Steel wire of 1.0 mm is fed straight down into the melt pool of a laser printer, and this nozzle steers its last stretch, under a push of up to 60 N. Heights count up the wire from the point where six beams cross: each beam leans 25 degrees from the wire and is at most 16 mm wide 102 mm from that point, the fixed guide tube above ends at height 27 with a male thread M6 x 1, 8 mm long, and a 2 mm bore, and a gas ring around the nozzle is open 16 mm wide at its lower face, height 6, and 40 mm at height 28. Argon flows down between ring and nozzle; heat and spatter wear the nozzle out, so it must change quickly from below with the ring off, and 80 machines a year each need one.

The beams decide the outside. Each narrows at 4.5 degrees either side, so at height 6 its inner edge is 6 x tan 20.5° = 2.2 mm from the wire. The tip is therefore only 3 mm across and widens over 10 mm to the 9 mm body. A straight 9 mm body would stand in all six beams. With the nozzle fully seated, the tip ends level with the gas ring, so it doesn't hang below it.

I turn it from copper, which carries the pool's heat away from the tip and reflects most stray infrared light.

The last 7.5 mm of bore is 1.1 mm, 0.1 over the wire, to hold its aim. Above that a 60 degree cone opens to 4 mm, wider than the tube's 2 mm bore, so a new wire end finds no ledge. The M6 hole is 6 mm deep, and the nozzle stops on the end of the tube. Even a bottoming tap leaves its last 1.5 to 2 turns unfinished, so with a thread right down to the shoulder the nozzle would jam about 1 mm early and its tip would hang that far below the ring. A groove 6.5 mm across between heights 27 and 29.5 therefore takes the place of those turns. It keeps the tap 0.5 mm off the shoulder and leaves 3.5 mm of full thread. Two flats, 7 mm apart, lie between heights of about 13 and 20 for a spanner.

The model, in build123d:

```python
"""Wire nozzle. A wear part that screws on to the guide tube by its two flats. Each size of wire has its own, bored 0.1 over."""

from math import radians, tan
from build123d import *

TIP_Z = 6
NOZZLE_D = 9
NOZZLE_TOP = 33
NOZZLE_FLATS = 7
NOZZLE_FLATS_TOP = 20
NOZZLE_LAND = 10
WIRE_BORE = 1.1
NOZZLE_THROAT, THROAT_ANGLE = 4, 60
GUIDE_D = 6
GUIDE_Z = 27
GROOVE_D, GROOVE_L = 6.5, 2.5  # run-out of the tap, above the shoulder
CUT = Mode.SUBTRACT
STANDING = (Align.CENTER, Align.CENTER, Align.MIN)


def rod(d, z0, z1, mode=Mode.ADD):
    with Locations((0, 0, z0)):
        Cylinder(d / 2, z1 - z0, align=STANDING, mode=mode)


def slab(w, h, z0, z1, x=0, y=0, mode=Mode.ADD):
    with Locations((x, y, z0)):
        Box(w, h, z1 - z0, align=STANDING, mode=mode)


def profile(points, r=0):
    with BuildSketch() as sketch:
        area = sum(a[0] * b[1] - a[1] * b[0] for a, b in zip(points, points[1:] + points[:1]))
        Polygon(*(points if area > 0 else points[::-1]), align=None)
        if r:
            fillet(sketch.vertices(), r)
    return sketch.sketch


def turned(points, mode=Mode.ADD):
    """A profile of (radius, z) revolved about z."""
    revolve(Plane.XZ * profile(points), Axis.Z, mode=mode)


def throat(d, z):
    """The cone under a bore that leads the tip of the wire into a narrower one."""
    turned([(0, z), (d / 2, z), (0, z - d / 2 / tan(radians(THROAT_ANGLE / 2)))], CUT)


with BuildPart() as piece:
    turned([(0, TIP_Z), (1.5, TIP_Z), (NOZZLE_D / 2, TIP_Z + NOZZLE_LAND), (NOZZLE_D / 2, NOZZLE_TOP), (0, NOZZLE_TOP)])
    rod(WIRE_BORE, TIP_Z, NOZZLE_TOP, CUT)
    rod(NOZZLE_THROAT, TIP_Z + NOZZLE_LAND, NOZZLE_TOP, CUT)
    throat(NOZZLE_THROAT, TIP_Z + NOZZLE_LAND)
    rod(GUIDE_D, GUIDE_Z, NOZZLE_TOP, CUT)
    rod(GROOVE_D, GUIDE_Z, GUIDE_Z + GROOVE_L, CUT)
    with GridLocations(0, NOZZLE_FLATS + NOZZLE_D, 1, 2):
        slab(NOZZLE_D, NOZZLE_D, TIP_Z, NOZZLE_FLATS_TOP, mode=CUT)

result = piece.part
```
